A planet carrier needs its right-hand end plate, which is also one half of a dog clutch. The number is 60,000 a year.

Around the carrier's axis, on 21 mm radius, lie six 4 mm pins, one every 60 degrees from 0. Those at 0, 120 and 240 degrees are hardened m6 dowels that carry planets, and load the plate with about 800 N each. The others are spring pins through the carrier's posts, against whose ends the plate lies.

To the right is the driver. Its recess, 49.8 mm across, turns around the plate, and its floor is 3.6 mm from the posts. Six clutch dogs come out of it at 30 degrees and every 60 from there. They are 6 mm wide, reach from 15.8 to 21.3 mm radius with R2 outer corners, and enter 1.3 mm beyond the plate's right face when that lies 0.2 mm from the floor. They carry 50 N m.

A sun gear 33.6 mm across must pass through the middle at assembly. Everything runs in oil.

The plate is a flat disc 3.4 mm thick, which leaves 0.2 mm to the driver. At 49.6 mm across it also serves as a journal in the driver's recess. The bore of 34 mm just lets the sun gear through.

Six notches for the dogs open into the bore. They are 6.3 mm wide, for 0.3 mm of play, and reach 21.7 mm radius, which leaves 3.1 mm of rim. They lie midway between the pins, with more than 5 mm of metal from hole to notch.

Each dog carries 50 / (6 x 0.018) = 460 N if all share. Only about 2.6 mm of its flank is straight inside the plate, so at 1.3 mm depth the pressure is about 140 MPa.

With one thickness and every opening straight through, the plate suits pressing in sintered steel. It is hardened for the dogs. The pin holes are ground afterwards in one jig, as hardening moves them and the planets share load only if their pins are true.

The model, in FreeCAD:

```python
"""Dog plate."""

import math

import FreeCAD as App
import Part
from FreeCAD import Vector

MODULE = 0.7
SUN_TEETH = {1: 46, 2: 38, 3: 43, 4: 37}
PLANET_TEETH = {1: (14, 22), 2: (17, 22), 3: (14, 23)}  # small and large step
ORBIT = MODULE * (SUN_TEETH[1] + PLANET_TEETH[1][0]) / 2  # the same in all three stages
PLANETS = 3
PIN_HOLE = 4
DOG_PLATE = 3.4
CARRIER_R = 24.8
DOGS = 6
DOG_R = (15.8, 21.3)
DOG_NOTCH_W = 6.3
DRIVER_BORE = 34

ORIGIN = Vector(0, 0, 0)
Z = Vector(0, 0, 1)


def polar(r, angle):
    return r * math.cos(math.radians(angle)), r * math.sin(math.radians(angle))


PIN_PLACES = [polar(ORBIT, k * 180 / PLANETS) for k in range(2 * PLANETS)]  # a planet and a post in turn
DOG_ANGLE = 180 / DOGS

notch = Part.makeBox(10, DOG_NOTCH_W, DOG_PLATE, Vector(DOG_R[1] + 0.4 - 10, -DOG_NOTCH_W / 2, 0))
upright = [e for e in notch.Edges if e.BoundBox.ZLength > DOG_PLATE / 2]
notch = notch.makeFillet(1, upright)

# turned so that the seam of the bore falls in a notch
bore = Part.makeCylinder(DRIVER_BORE / 2, DOG_PLATE).rotated(ORIGIN, Z, DOG_ANGLE)
pins = [Part.makeCylinder(PIN_HOLE / 2, DOG_PLATE, Vector(x, y, 0)) for x, y in PIN_PLACES]
plate = Part.makeCylinder(CARRIER_R, DOG_PLATE).cut(bore).cut(pins)

notches = [notch.rotated(ORIGIN, Z, DOG_ANGLE + k * 360 / DOGS) for k in range(DOGS)]
for tool in notches:
    plate = plate.cut(tool)

result = plate
Part.show(result)
```
